Needed: the outer arm of a folding spray drone, 6,000 a year, which carries a motor pod at its end. Positions are measured along the arm from its hinge pin.

- A hinge half shell, bore 40.25 mm, is bonded to one side from 1 to 57 mm. Its three pegs, which taper from 2.9 to 2.7 mm through the tube's wall, enter horizontally at 18, 34 and 50 mm.
- When the arm is open, its other side lies in a fixed trough of 40.2 mm bore, which ends at 57 mm.
- A locking collar with a 40 mm O-ring slides along the arm beyond the shell.
- The pod's clamp grips a 40 mm round from 326 mm outward. M3 screws enter from both sides at 364 and 376 mm.
- Leads drop through a 16 mm hole in the clamp's top at 399 mm, in a rubber sleeve that reaches 3.5 mm into the clamp's bore. The pod must slide on and off with them fitted.
- A lamp cap fills the clamp beyond 407 mm.
- Thrust is 167 N upward at 372 mm.
- Price counts for more than the last 100 g.

A plain 40 × 1.5 mm tube suits both the clamp and the sliding collar. In 7075-T6 it weighs 203 g. Carbon would save under 90 g, which the brief does not pay for.

At the innermost peg the moment is 167 N × 0.354 m = 59 N m on 1,683 mm³, or 35 MPa. The peg holes lie at the sides, where vertical bending is least.

The tube runs from 1 to 400 mm. The 16 mm lead hole is centred 1 mm from the end, so it breaks out and forms an open notch. The pod slides on with its leads and their sleeve in that notch.

Peg holes of 3.2 mm and screw holes of 3.1 mm go straight through and are drilled in one jig, which lines the motor up with the hinge. The screws hold the pod on the tube within 0.2 degrees, but the pegs have 0.15 mm of play each way at a radius of 20 mm, so the tube can turn by 0.4 degrees in its shell. A fixture must hold the two upright while the adhesive sets. Both ends are chamfered 0.4 mm inside and out, for the O-ring and the cables. The notch and the cross holes are cut afterwards. The collar is fitted from the outer end, and its O-ring slides over the notch and the screw holes, whose sharp edges would cut it. Their outer edges are therefore broken by 0.3 mm before the collar goes on. The ring does not reach the peg holes, which are only deburred.

CAD program (build123d, mm):

```python
"""Arm tube. Along z from its inner end, which lies 1 mm out from the hinge pin; its -x side looks up. The notch in its end lets the pod slide on and off with its leads."""

import math
from build123d import *

TUBE_D, TUBE_WALL = 40, 1.5
MOTOR_X, LEAD_X, LEAD_HOLE = 372, 27, 16
ARM_START, ARM_END = 1, MOTOR_X + LEAD_X + 1
ARM_CHAMFER = 0.4  # inside and outside, on both ends of the arm tube
EDGE_BREAK = 0.3  # on the outer edges of the screw holes and the notch, over which the collar's O-ring slides
PEGS = (18, 34, 50)
PEG_HOLE = 3.2
CLOCK_X, CLOCK_HOLE = (-8, 4), 3.1  # screws in both sides of the clamp enter the tube: they keep the pod on, and upright on the tube within 0.2 degrees
CUT = Mode.SUBTRACT
EX = Vector(1, 0, 0)
EY = Vector(0, 1, 0)
ON_BASE = (Align.CENTER, Align.CENTER, Align.MIN)


def tan(angle):
    return math.tan(math.radians(angle))


def pin(start, way, d, length, draft=0.0, mode=Mode.ADD):
    """A round boss or hole from start along way, which narrows by the draft."""
    with Locations(Plane(start, z_dir=way)):
        if draft:
            Cone(d / 2, d / 2 - length * tan(draft), length, align=ON_BASE, mode=mode)
        else:
            Cylinder(d / 2, length, align=ON_BASE, mode=mode)


def tube(d, wall, length):
    with BuildPart() as part:
        with BuildSketch():
            Circle(d / 2)
            Circle(d / 2 - wall, mode=CUT)
        extrude(amount=length)
    return part.part


# A long bar, 0.1 larger in radius than the tube, with the screw holes and the notch and their broken edges; the tube takes them from it
with BuildPart() as bored:
    Cylinder(TUBE_D / 2 + 0.1, 3 * ARM_END)
    for x in CLOCK_X:
        pin((0, -TUBE_D, MOTOR_X + x - ARM_START), EY, CLOCK_HOLE, 2 * TUBE_D, mode=CUT)
    pin((0, 0, MOTOR_X + LEAD_X - ARM_START), -EX, LEAD_HOLE, TUBE_D, mode=CUT)
    chamfer(bored.edges().filter_by(GeomType.BSPLINE), EDGE_BREAK + 0.1)

with BuildPart() as part:
    add(tube(TUBE_D, TUBE_WALL, ARM_END - ARM_START))
    chamfer(part.edges().filter_by(GeomType.CIRCLE), ARM_CHAMFER)
    add(bored.part, mode=Mode.INTERSECT)
    for x in PEGS:
        pin((0, -TUBE_D, x - ARM_START), EY, PEG_HOLE, 2 * TUBE_D, mode=CUT)

result = part.part
```
